A removable cover closes the rear of each wrist joint on a surgical robot arm, over the drive electronics. Technicians take it off for service.

Datum: the centre of the housing's rim, z outward along the joint's axis, x toward the housing's side branch.
- The rim is 75 mm across, cut 8° off square and highest on the +x side.
- A foam gasket lies on it and seals when squeezed to 1.35 mm.
- Three hexagon standoffs, 5 mm across flats with M3 threads, end at z = 13.6 on a 28.5 mm radius, at 60°, 180° and 300° from x.
- A brake button and wires reach z = 14.
- The cover takes a 250 N push and is wiped with disinfectant. Fluid must run off it.
- Yearly need: 180.

At 180 a year, a slanted shell with inner bosses does not justify a mould, so it is printed in PA12 powder and painted.

The wall is 3 mm. The outside is 78 mm across and stands 1.5 mm proud of the housing all round, so the edge overhangs the joint. The lower edge is cut at the same 8° as the rim and ends 1.35 mm above it.

Three 10 mm bosses run from the roof down to the standoffs. They land at z = 13.6, which sets the gasket's squeeze however hard the screws are tightened, and they carry a push on the crown into the standoffs. A socket 6.8 mm wide and 1.5 mm deep in each boss finds the hexagon as the cap goes on. Above it, 3 mm of nylon lies under a recessed button head.

The roof is domed by 3 mm, with an 8 mm edge radius, so fluid runs off. Left open, the three screw wells, 6.6 mm wide and about 5 mm deep, would hold disinfectant, which can creep past the unsealed screws to the electronics. So a silicone plug closes each well. Its stem, 7 mm wide and 3 mm long, grips the well's wall and ends above the screw's head. Its thin domed head, 10 mm wide, is soft enough to lie on the roof's 6° slope there. Technicians lift the plugs out by the rim to reach the screws.

CAD program (FreeCAD, mm):

```python
"""Small cap. The centre of the housing's rim, the brief's datum, lies at z = 81 here."""

from math import asin, cos, pi, radians, sin
import FreeCAD as App
import Part
from FreeCAD import Vector

CLEARANCE = {2.5: 2.9, 3: 3.4, 4: 4.5, 5: 5.5, 6: 6.6, 8: 9, 10: 11, 12: 13.5}


class Module:
    """One size of joint. z runs from the rim of the link that it drives (0) to the cap; the branch points along x."""

    def __init__(
        self,
        barrel,  # housing, outside
        rise,  # height of the branch's axis
        rim,  # middle of the slanted rim under the cap
        slant,
        top,  # crown of the cap
        crown,
        posts,  # angles of the cap screws
        post_r,
        bulkhead,
        gear_thread,
        stack,  # length of the motor
    ):
        self.barrel = barrel
        self.rise = rise
        self.rim = rim
        self.slant = slant
        self.top = top
        self.crown = crown
        self.posts = posts
        self.post_r = post_r
        self.bulkhead = bulkhead
        self.gear_thread = gear_thread
        self.stack = stack

    bulkhead_top = property(lambda s: s.bulkhead + 2 * s.gear_thread)
    stator_at = property(lambda s: s.bulkhead_top + 2)
    shield_at = property(lambda s: s.stator_at + s.stack + 3)
    deck = property(lambda s: s.shield_at + SHIELD)
    board_at = property(lambda s: s.deck + LOW_POST)
    cap_seat = property(lambda s: s.board_at + BOARD + HIGH_POST)


SMALL = Module(barrel=75, rise=47.2, rim=81, slant=8, top=104.5, crown=3,
               posts=(60, 180, 300), post_r=28.5, bulkhead=27.5, gear_thread=3, stack=15)
SHIELD = 4.5
LOW_POST = 20
HIGH_POST = 15
BOARD = 1.6
CAP_WALL = 3
CAP_PROUD = 1.5
CAP_EDGE = 8
GASKET_FITTED = 1.35


def barrel(d, start, end, place):
    """A cylinder along z, from start to end above the place."""
    return Part.makeCylinder(d / 2, end - start, place + Vector(0, 0, start))


def polar(r, angle):
    return r * cos(radians(angle)), r * sin(radians(angle))


def cap_rim(s):
    return App.Placement(Vector(0, 0, s.rim), App.Rotation(Vector(0, 1, 0), -s.slant))


def post_places(s, z):
    return [Vector(*polar(s.post_r, a), z) for a in s.posts]


def arc(centre, r, start, end):
    """An arc in the XZ plane; its angles run from +z towards +x, in radians."""
    points = [centre + Vector(r * sin(a), 0, r * cos(a)) for a in (start, (start + end) / 2, end)]
    return Part.Arc(*points).toShape()


def dome(d, bottom, top, crown, edge):
    crown_r = ((d / 2) ** 2 + crown ** 2) / (2 * crown)
    crown_centre = Vector(0, 0, top - crown_r)
    # the rounded edge touches both the crown and the side
    touch = asin((d / 2 - edge) / (crown_r - edge))
    edge_centre = crown_centre + Vector(d / 2 - edge, 0, (crown_r - edge) * cos(touch))
    half = Part.Wire([
        arc(crown_centre, crown_r, 0, touch),
        arc(edge_centre, edge, touch, pi / 2),
        Part.makePolygon([
            Vector(d / 2, 0, edge_centre.z),
            Vector(d / 2, 0, bottom),
            Vector(0, 0, bottom),
            Vector(0, 0, top),
        ]),
    ])
    return Part.Face(half).revolve(Vector(0, 0, 0), Vector(0, 0, 1), 360)


s = SMALL
places = post_places(s, s.cap_seat)

outside = dome(s.barrel + 2 * CAP_PROUD, s.rise, s.top, s.crown, CAP_EDGE)
room = dome(s.barrel + 2 * (CAP_PROUD - CAP_WALL), s.rise - 1, s.top - CAP_WALL, s.crown, CAP_EDGE - CAP_WALL)
for place in places:
    room = room.cut(barrel(10, -1.5, 20, place))

piece = outside.cut(room)
above_rim = Part.makeBox(200, 200, 100, Vector(-100, -100, GASKET_FITTED))
above_rim.Placement = cap_rim(s)
piece = piece.common(above_rim)
for place in places:
    piece = piece.cut(barrel(6.8, -1.5, 0, place))  # pilots on the standoff
    piece = piece.cut(barrel(CLEARANCE[3], 0, CAP_WALL, place))
    piece = piece.cut(barrel(6.6, CAP_WALL, 20, place))  # wells; a silicone plug closes each

result = piece
Part.show(result)
```
